Under the tray of a hose-fed drone, this part carries the pivot from which the water hose hangs, so that it can swing sideways. With the tray's underside as datum, the pivot's axis lies fore and aft, 14 mm below. On it turns a nylon link, 13.4 mm wide along the axis and round to 6.7 mm radius; the pivot bolt has a 6 mm shoulder, 20 mm long, and an M5 thread. The tray is 2 mm sheet with four 3.2 mm holes, 5 mm to each side of the pivot's axis and 10 mm ahead of and behind its middle. A snagged hose pulls with 50 N, down or slanting aft, in wet conditions. Make 40 a year.

A link that swings all day needs two cheeks that stay parallel, so I mill the part from aluminium bar and anodise it.

The slot is 14 mm wide, 0.6 mm more than the link. With a 6 mm cheek behind it, that makes the bolt's 20 mm shoulder exactly: the shoulder passes one cheek in a 6.1 mm bore and seats on the inner face of the other, which is tapped M5. The bolt can then be tightened fully without pinching the link.

The cheeks are centred 10 mm from the middle, right under the tray's holes, so each takes two M3 threads, 7 mm deep, and the pull runs straight up into the screws. The bridge between them is only 3 mm thick and leaves 4.3 mm above the link. The piece is 18 mm wide, and its lower corners are chamfered by 4 mm.

CAD program (OpenSCAD, mm):

```openscad
// Clevis. Its bolt lies along y through the origin; the bolt's shoulder seats on the tapped cheek.

$fn = 96;

M3_PITCH = 0.5;
M3_THREAD = 7;  // depths of a blind M3 hole
M3_DRILL = 9;
TRAY_Z = 200;
SWING_AT = [0, -12, 186];
CLEVIS_W = 18;
CLEVIS_GAP = 14;
CLEVIS_CHEEK = 6;
CLEVIS_BASE = 3;
CLEVIS_NOSE = 7;
CLEVIS_CHAMFER = 4;
CLEVIS_BOLT_X = 5;
SWING_PIN_D = 6;
eps = 0.01;

function corners(x, y) = [[x, y], [-x, y], [-x, -y], [x, -y]];

CLEVIS_BOLTS = corners(CLEVIS_BOLT_X, (CLEVIS_GAP + CLEVIS_CHEEK) / 2);

drop = TRAY_Z - SWING_AT[2];
outer = CLEVIS_GAP / 2 + CLEVIS_CHEEK;

module outline() {
    w = CLEVIS_W / 2;
    polygon([
        [-w, drop],
        [-w, -CLEVIS_NOSE + CLEVIS_CHAMFER],
        [-w + CLEVIS_CHAMFER, -CLEVIS_NOSE],
        [w - CLEVIS_CHAMFER, -CLEVIS_NOSE],
        [w, -CLEVIS_NOSE + CLEVIS_CHAMFER],
        [w, drop]
    ]);
}

module blind_hole(d, depth) {
    translate([0, 0, -depth])
        cylinder(d = d, h = depth + eps);
}

difference() {
    rotate([90, 0, 0])
        linear_extrude(2 * outer, center = true)
            outline();

    // gap between the cheeks
    translate([-CLEVIS_W / 2 - eps, -CLEVIS_GAP / 2, -drop - CLEVIS_BASE])
        cube([CLEVIS_W + 2 * eps, CLEVIS_GAP, 2 * drop]);

    // tapped hole
    rotate([90, 0, 0])
        cylinder(r = 2.5, h = 2 * outer + 2 * eps, center = true);

    // pin hole in the other cheek
    translate([0, -CLEVIS_GAP / 2 + eps, 0])
        rotate([90, 0, 0])
            cylinder(r = SWING_PIN_D / 2 + 0.05, h = CLEVIS_CHEEK + 2 * eps);

    // blind M3 holes
    for (p = CLEVIS_BOLTS)
        translate([p[0], p[1], drop]) {
            blind_hole(3, M3_THREAD);
            blind_hole(3 - M3_PITCH, M3_DRILL);
        }
}
```
